- Front half of a toy robot's hollow white left arm. The back half meets it on the upright plane through the shoulder axis and is screwed on from behind.
- Datum: on the shoulder axis, in the middle of the torso's bearing rib (1.4 mm thick, 12.2 mm bore). "Out" is away from the body.
- A hollow 8 mm drive shaft ends 7.3 mm out. The arm grips it through a 7.5 × 1.5 O-ring at 2.9 mm out. Two 0.9 mm leads come through it to the hand.
- Stops in the torso, from 0.2 to 6 mm out, must catch the arm at 93° forward and back, 15 mm from the axis.
- From 6.3 mm out the arm passes an opening about 30 mm wide and 26 mm high.
- Wrist: 24.8 mm out, 66.8 mm down, leaning 15° inward. It takes a 5 mm lamp, a 32 mm hand flange and a cuff of 32.4 mm bore.
- A red elbow band is cemented on from the front. Its 3 mm peg enters the arm 32.8 mm out and 26 mm down.
- Loads: 15 N push on the hand, 89 mm down, and 90 N pull.
- 200,000 a year.

Split on the plane through the shoulder axis, every bearing becomes half a groove that draws straight out of the mould. The arm can then be closed round its O-ring and lamp. It is ABS with 1.5 mm walls.

At the shoulder a 12 mm hub lies between two 17 mm flanges, 1.8 mm apart, which leaves 0.2 mm on each side of the torso's rib. Inside are an 8.2 mm bore and a 10.3 mm groove that squeezes the O-ring.

A lug 10 mm wide reaches out to 15 mm and meets the stops. There the push on the hand becomes 15 × 89/15 = 89 N, so the lug is solid.

The 90 N pull bends the arm where its wall runs into the hub. That end has a 2.3 mm wall and 3 mm inside radii. Three bosses take the screws, and the leads pass beside them. The wrist ends in a 32 mm round stub for the cuff, and notches hold the lamp by its flange.

The part in build123d (millimetres):

```python
"""Left arm front. The origin is on the floor under the robot's middle, with x out, y to the back and z up; the brief's datum lies at (47.7, 0, 163)."""

import math
from functools import cache
from build123d import *

FRONT = -1
BACK = 1
SHARP = "corner"  # marks a corner of an outline; the curve runs smoothly through its other points
LIMB_WALL = 1.5
DRAFT = 0.7  # ribs, bosses and flats
PIN_DRAFT = 0.6  # core pins and journals
SKIN_DRAFT = 1.5  # glossy skins at the seam
SEAT_GAP = 0.1  # under and round a trim piece
LINE_W, LINE_DEPTH = 0.8, 0.4  # panel lines
PEG_D = 3
LIP_H = 0.8
OUTSIDE = 45  # a depth that clears every shell
PILOT_D, SCREW_CLEAR = 1.8, 2.5  # for 2.3 screws
BOSS_D, TUBE_D, HEAD_ROOM_D, TUBE_FLOOR, SPIGOT = 4.6, 7.2, 4.9, 1.6, 1
WEB, BLADE_T = 2, 1.4  # lugs and blades that a screw clamps between boss and tube
LUG, BLADE = (-WEB / 2, WEB / 2), (-BLADE_T / 2, BLADE_T / 2)
SHOULDER_Z = 163
ARM = ((56.5, 100.5, 88.4, 92, 16.4, 16.4, 2, 2), (58, 108.5, 94, 101, 18, 18, 2, 2), (62, 119.5, 96.7, 116, 17.3, 17.3, 2, 2),
       (68, 128.5, 94, 129.5, 13.3, 13.3, 2, 2), (69.4, 135, 92, 138, 11.8, 11.8, 2, 2), (68.2, 141, 87.8, 147.3, 11.3, 11.3, 2, 2),
       (65, 146, 83.4, 157.5, 11.8, 11.8, 2, 2), (62.8, 149, 77.8, 167, 12, 12, 2, 2), (60.7, 150.5, 70.5, 173, 12, 12, 2, 2),
       (58, 151, 62.5, 174.8, 12, 12, 2, 2), (55, 151, 55, 175, 12, 12, 2, 2))
RING_GROOVE_W = 2
HUB_D, HUB_FLANGE_D, HUB_X, HUB_RIB_X, HUB_END_X, HUB_WALL = 12, 17, 45, (47, 48.4), 55, 2.3  # the arm's hub and the rib that it turns in
HUB_ROOT_R = 3  # inside the arm, where a pull on the hand passes from its wall into the hub
SHOULDER_RING_X = 50.6
SHOULDER_GROOVE_D = 10.3
ARM_LUG_X = (48.6, 54)
ARM_LUG_W = 10
ARM_LUG_R = 15
RUN = 0.2
WRIST_AT, WRIST_TILT = (72.45, 96.25), 15
WRIST_D = 32
WRIST_L = 3
BAND_PEG = (80.5, 137)
BUTTON_AT, BUTTON_TILT, BUTTON_D = (57.9, 114.7), 160, 11
ARM_LINES = (((92.5, 127.5), (89.8, 122.5), (89.6, 115), (86.6, 109.7), (84.8, 102.5), (85.5, 96)), ((66.5, 124), (66, 118), (63.7, 110.7), (61, 103.5)),
             ((76.2, 145), (74.6, 150), (70.2, 154.7), (64, 156)))
ARM_SCREWS = ((67.5, 165.5, 1, 10), (80, 123, -3, 10.5), (71.5, 112, -5, 10))
WRIST_LAMP = 0.5  # depth of the lamp's flange below the wrist
ROCKER_D = 8
ROCKER_BORE = 4.8
LAMP_D = 5
LAMP_FLANGE = (5.8, 1)


def sin(degrees):
    return math.sin(math.radians(degrees))


def cos(degrees):
    return math.cos(math.radians(degrees))


def tan(degrees):
    return math.tan(math.radians(degrees))


@cache
def even(rows, count=22):
    """Rows at even steps, on fair curves through the given ones."""
    steps = [math.hypot(math.dist(a[:2], b[:2]), math.dist(a[2:4], b[2:4]), b[4] - a[4]) for a, b in zip(rows, rows[1:])]
    rates = [[(v - u) / h for u, v in zip(a, b)] for a, b, h in zip(rows, rows[1:], steps)]
    inner = [[(p * g + q * h) / (g + h) for p, q in zip(a, b)] for a, b, h, g in zip(rates, rates[1:], steps, steps[1:])]
    slopes, out = [rates[0], *inner, rates[-1]], []
    for i in range(count):
        s, k = i * sum(steps) / (count - 1), 0
        while k < len(steps) - 1 and s > steps[k]:
            s, k = s - steps[k], k + 1
        t, h = s / steps[k], steps[k]
        out.append([(1 + 2 * t) * (1 - t) ** 2 * a + t * (1 - t) ** 2 * h * p + t * t * (3 - 2 * t) * b + t * t * (t - 1) * h * q
                    for a, b, p, q in zip(rows[k], rows[k + 1], slopes[k], slopes[k + 1])])
    return out


def seam_ends(rows, k, inset, ends=(1, 1)):
    """The two ends of row k on the seam, moved by inset into the body; the skin's flares there, and what the row loses at each side."""
    row, before, after = rows[k], rows[max(k - 1, 0)], rows[min(k + 1, len(rows) - 1)]
    a, b = Vector(row[0], 0, row[1]), Vector(row[2], 0, row[3])
    across = (b - a).normalized()
    along = Vector(-across.Z, 0, across.X)
    step_a, step_b = (Vector(after[i] - before[i], 0, after[i + 1] - before[i + 1]) for i in (0, 2))
    run = (step_a + step_b).dot(along) / 2
    flares = [math.atan2(-step_a.dot(across), step_a.dot(along)), math.atan2(step_b.dot(across), step_b.dot(along)),
              math.atan2(after[4] - before[4], run), math.atan2(after[5] - before[5], run)]
    weights = [0.3 + math.tan(f) ** 2 for f in flares]
    shift = sum(w * math.sin(f) for w, f in zip(weights, flares)) / sum(weights)
    for end, moved in ((rows[0], ends[0]), (rows[-1], -ends[1])):  # rows near an end follow its face
        shift += (moved - shift) * max(0, 1 - (math.dist(row[:2], end[:2]) + math.dist(row[2:4], end[2:4])) / 16) ** 2
    less = [inset * (1 - shift * math.sin(f)) / math.cos(f) for f in flares]
    return a + across * less[0] + along * shift * inset, b - across * less[1] + along * shift * inset, flares, less


def cross_section(rows, k, side, inset, ends, drafted):
    """The outline of row k, moved by inset into the body."""
    row, (a, b, flares, less) = rows[k], seam_ends(rows, k, inset, ends)
    across = (b - a).normalized()
    along = Vector(-across.Z, 0, across.X)
    middle, half, edges = (a + b) / 2, (b - a).length / 2, []
    for way in [side] if side else [FRONT, BACK]:
        depth = row[4] - less[2] if way == FRONT else row[5] - less[3]
        lean = drafted * tan(SKIN_DRAFT) * depth / max(min(math.cos(f) for f in flares[:2]), 0.4)
        crown = Vector(0, way * depth, 0) + along * (abs(side) * tan(DRAFT) * depth * {0: 1, len(rows) - 1: -1}.get(k, 0))
        points = []
        for angle in range(0, 181, 15):
            c, s, full = -cos(angle), abs(sin(angle)), row[6] if angle < 90 else row[7]
            r = (abs(c) ** full + s ** full) ** (-1 / full)
            points.append(middle + across * (half - lean * r * s) * r * c + crown * r * s)
        tangents = [(across * lean + crown * end) * math.radians(15) for end in (1, -1)]
        edges.append(Edge.make_spline(points, tangents, parameters=list(range(len(points))), scale=False))
    return Wire([*edges, Edge.make_line(a, b)] if side else edges)


@cache
def skin(rows, side, inset=0, ends=(1, 1), drafted=True):
    """A smooth solid through rows, lying inset under the surface. ends: by how many insets its first and last face move in."""
    laid = even(rows)
    return Solid.make_loft([cross_section(laid, k, side, inset, ends, drafted) for k in range(len(laid))])


def spot(axis, u, v, depth):
    """The point (u, v) of an outline seen along axis, at that depth."""
    return Vector({"x": (depth, u, v), "y": (u, depth, v), "z": (u, v, depth)}[axis])


def corners(*points):
    return tuple((*p, SHARP) for p in points)


def block(u0, u1, v0, v1):
    return corners((u0, v0), (u1, v0), (u1, v1), (u0, v1))


def stripe(line, width):
    """The outline of a stripe along an open line."""
    points, sides = [Vector(p) for p in line], ([], [])
    for k, p in enumerate(points):
        way = (points[min(k + 1, len(points) - 1)] - points[max(k - 1, 0)]).normalized() * width / 2
        mark = (SHARP,) * (k in (0, len(points) - 1))
        sides[0].append((p.X + way.Y, p.Y - way.X, *mark))
        sides[1].append((p.X - way.Y, p.Y + way.X, *mark))
    return (*sides[0], *sides[1][::-1])


def outline(points, axis, depth, grow):
    """A closed wire through points, grown all round."""
    flat, count = [Vector(p[:2]) for p in points], len(points)
    sense = math.copysign(1, sum(a.cross(b).Z for a, b in zip(flat, flat[1:] + flat[:1])))
    placed = []
    for k, p in enumerate(flat):
        come, go = (p - flat[k - 1]).normalized(), (flat[(k + 1) % count] - p).normalized()
        out = Vector(come.Y + go.Y, -come.X - go.X) * (sense * grow / (1 + come.dot(go)))
        placed.append(spot(axis, p.X + out.X, p.Y + out.Y, depth))
    sharp = [k for k, p in enumerate(points) if len(p) > 2]
    if not sharp:
        return Wire([Edge.make_spline(placed, periodic=True)])
    runs = [[placed[k % count] for k in range(a, b + 1)] for a, b in zip(sharp, [*sharp[1:], sharp[0] + count])]
    return Wire([Edge.make_spline(run) if len(run) > 2 else Edge.make_line(*run) for run in runs])


def prism(points, start, end, draft=DRAFT, grow=0, axis="y"):
    """An outline drawn out from start to end. It narrows by draft on the way, or widens if that is negative."""
    first = outline(points, axis, start, grow)
    if not draft:
        return Solid.extrude(Face(first), spot(axis, 0, 0, end - start))
    last = outline(points, axis, end, grow - abs(end - start) * tan(draft))
    if any(len(p) < 3 for p in points):
        return Solid.make_loft([first, last], ruled=True)
    sides = [Face(Wire.make_polygon([a @ 0, a @ 1, b @ 1, b @ 0])) for a, b in zip(first.edges(), last.edges())]
    return Solid(Shell([Face(first), *sides, Face(last)]))


def post(d, at, start, end, draft=DRAFT, axis="y"):
    """A round post or pin of diameter d at start, drafted like a prism."""
    a, b, length = spot(axis, *at, start), spot(axis, *at, end), abs(end - start)
    if not draft:
        return Solid.make_cylinder(d / 2, length, Plane(a, z_dir=b - a))
    return Solid.make_cone(d / 2, d / 2 - length * tan(draft), length, Plane(a, z_dir=b - a))


def rib(u0, u1, v0, v1, side, tip=0):
    """A rib in a half shell, from its tip out to the wall."""
    return prism(block(u0, u1, v0, v1), side * tip, side * OUTSIDE, -DRAFT)


def aimed(at, tilt):
    """A frame on the seam at (x, z), whose z rises by tilt from the level."""
    return Plane((at[0], 0, at[1]), x_dir=(sin(tilt), 0, -cos(tilt)), z_dir=(cos(tilt), 0, sin(tilt)))


SHOULDER_AXIS = aimed((0, SHOULDER_Z), 0)
WRIST = aimed(WRIST_AT, -90 - WRIST_TILT)


def barrel(d, start, end, side, frame=Plane.XY):
    """Half a cylinder on the seam along the frame's z, with draft on its ends."""
    whole = Solid.make_cylinder(d / 2, end - start + 2, Plane((0, 0, start - 1), x_dir=(0, -side, 0), z_dir=(0, 0, 1)))
    return frame.from_local_coords((whole & prism(block(-d, d, start, end), 0, side * d)).solid())


def stud(d, deep, edge, side, frame):
    """Half a round button on the seam, whose face lies in the frame."""
    with BuildPart() as button:
        add(barrel(d, -deep, 0, side))
        fillet(button.edges().filter_by(GeomType.ELLIPSE).sort_by(Axis.Z)[-1], edge)
    return frame.from_local_coords(button.solid())


def panel_lines(lines, floor, side):
    """Cutters for grooves along lines, down to the skin floor."""
    return [prism(stripe(line, LINE_W), 0, side * OUTSIDE, 0) - floor for line in lines]


def lip(line, wall, side):
    """A stretch of stepped seam: the lip that stands on a back half, or the cutter for its rebate in a front one. line(inset): its points (x, z)."""
    outer, inner = (line(inset) for inset in (wall / 2 + 0.05, wall - 0.05 if side == BACK else wall + 0.4))
    points = [(*p, SHARP) if k in (0, len(edge) - 1) else p for edge in (outer, inner[::-1]) for k, p in enumerate(edge)]
    return prism(points, 0.2, -LIP_H, 2) if side == BACK else prism(points, 0.2, -LIP_H - 0.15, 2, SEAT_GAP)


def skin_lip(rows, end, low, high, wall, side):
    """The lip along one end (0 or 1) of a skin's rows, between two heights."""
    laid = even(rows)
    along = [k for k, row in enumerate(laid) if low <= row[2 * end + 1] <= high]
    return lip(lambda inset: [(p.X, p.Z) for p in (seam_ends(laid, k, inset)[end] for k in along)], wall, side)


def stepped(side):
    """Lips are added to a back half, and their rebates are cut from a front one."""
    return Mode.ADD if side == BACK else Mode.SUBTRACT


def off_seam(edges):
    """Those of a half shell's edges that do not lie in its seam."""
    return edges.filter_by(lambda edge: abs(edge.center().Y) > SEAT_GAP)


def faces_of(joint):
    """Where the front boss ends and the back tube's floor begins; they stand apart where they clamp a lug."""
    return joint if joint in (LUG, BLADE) else (joint, joint)


def screw_bosses(screws, side, reach=OUTSIDE):
    """Bosses in the front half, or tubes in the back one, from their tips out to reach."""
    if side == FRONT:
        tips = [(x, z, BOSS_D, faces_of(joint)[0]) for x, z, joint, _ in screws]
    else:
        tips = [(x, z, TUBE_D, joint[1] if joint in (LUG, BLADE) else joint - SPIGOT) for x, z, joint, _ in screws]
    return [post(d, (x, z), tip, side * reach, -DRAFT) for x, z, d, tip in tips if side * tip < reach]


def head_rooms(screws, grow=0):
    """The wells in the back half, down which the screws go."""
    return [post(HEAD_ROOM_D + 2 * grow, (x, z), faces_of(joint)[1] + TUBE_FLOOR - grow, OUTSIDE, -DRAFT) for x, z, joint, _ in screws]


def screw_holes(screws, side):
    """Pilot holes in the front half; wells, through holes and sockets for the bosses in the back one."""
    if side == FRONT:
        return [post(PILOT_D, (x, z), faces_of(joint)[0], faces_of(joint)[0] - depth, PIN_DRAFT) for x, z, joint, depth in screws]
    through = [post(SCREW_CLEAR, (x, z), faces_of(joint)[1], faces_of(joint)[1] + TUBE_FLOOR, 0) for x, z, joint, _ in screws]
    sockets = [post(BOSS_D + 2 * SEAT_GAP, (x, z), joint, joint - SPIGOT, -8) for x, z, joint, _ in screws if joint not in (LUG, BLADE)]
    return [*head_rooms(screws), *through, *sockets]


def peg_holes(pegs, side, start=5):
    return [post(PEG_D + SEAT_GAP, at, side * start, side * OUTSIDE, 0) for at in pegs]


def lamp_seat(frame, z, side):
    """The notches that trap a 5 mm lamp whose flange stands at z."""
    flange_d, flange_t = LAMP_FLANGE
    return [barrel(flange_d + 2 * SEAT_GAP, z - 0.05, z + flange_t + 0.1, side, frame), barrel(LAMP_D + SEAT_GAP, z, z + 5, side, frame),
            frame.from_local_coords(prism(block(-1.7, 1.7, z - 3, z + 0.5), 0, side * 0.3, 0))]


def arm_notches(side):
    """The hub's bore with the groove of its friction ring, and the lamp's seat in the wrist."""
    steps = ((ROCKER_D + RUN, HUB_X - 1, HUB_END_X + RUN), (ROCKER_BORE + 0.6, HUB_END_X - 1, HUB_END_X + 4),
             (SHOULDER_GROOVE_D, SHOULDER_RING_X - RING_GROOVE_W / 2, SHOULDER_RING_X + RING_GROOVE_W / 2))
    return [*(barrel(*step, side, SHOULDER_AXIS) for step in steps), *lamp_seat(WRIST, WRIST_LAMP, side)]


def wrist_room(side, inset):
    return barrel(WRIST_D - 2 * inset, -4, WRIST_L - inset + 0.2, side, WRIST)


def arm_lips(side):
    return [skin_lip(ARM, 0, 103, 150.4, LIMB_WALL, side), skin_lip(ARM, 1, 95, 174.4, LIMB_WALL, side)]


@cache
def arm_half(side):
    with BuildPart(mode=Mode.PRIVATE) as room:
        add([skin(ARM, side, LIMB_WALL), wrist_room(side, LIMB_WALL)])
        add(screw_bosses(ARM_SCREWS, side), mode=Mode.SUBTRACT)
        add(rib(HUB_END_X, HUB_END_X + HUB_WALL, SHOULDER_Z - 15, SHOULDER_Z + 15, side), mode=Mode.SUBTRACT)
        fillet(off_seam(room.edges(Select.NEW)), HUB_ROOT_R)
        add(WRIST.from_local_coords(rib(-4.2, 4.2, WRIST_LAMP - 1.2, WRIST_L + 1, side)), mode=Mode.SUBTRACT)
    with BuildPart() as arm:
        add(skin(ARM, side))
        add(panel_lines(ARM_LINES, skin(ARM, side, LINE_DEPTH), side), mode=Mode.SUBTRACT)
        add(stud(BUTTON_D, 3.5, 0.8, side, aimed(BUTTON_AT, BUTTON_TILT)))
        add(barrel(WRIST_D, -1, WRIST_L, side, WRIST))
        add(barrel(HUB_D, HUB_X + 0.5, ARM_LUG_X[0] + 0.5, side, SHOULDER_AXIS))
        add([barrel(HUB_FLANGE_D, *span, side, SHOULDER_AXIS) for span in ((HUB_X, HUB_RIB_X[0] - RUN), (ARM_LUG_X[0], HUB_END_X + 1))])
        add(prism(block(ARM_LUG_X[0] + 0.1, ARM_LUG_X[1] - 0.1, SHOULDER_Z + HUB_D / 2, SHOULDER_Z + ARM_LUG_R), 0, side * ARM_LUG_W / 2))
        add(room.part, mode=Mode.SUBTRACT)
        add(arm_lips(side), mode=stepped(side))
        add(screw_bosses(ARM_SCREWS, side, 0))
        add([*arm_notches(side), *screw_holes(ARM_SCREWS, side)], mode=Mode.SUBTRACT)
        add(peg_holes([BAND_PEG], side), mode=Mode.SUBTRACT)
    return arm.part


result = arm_half(FRONT)
```
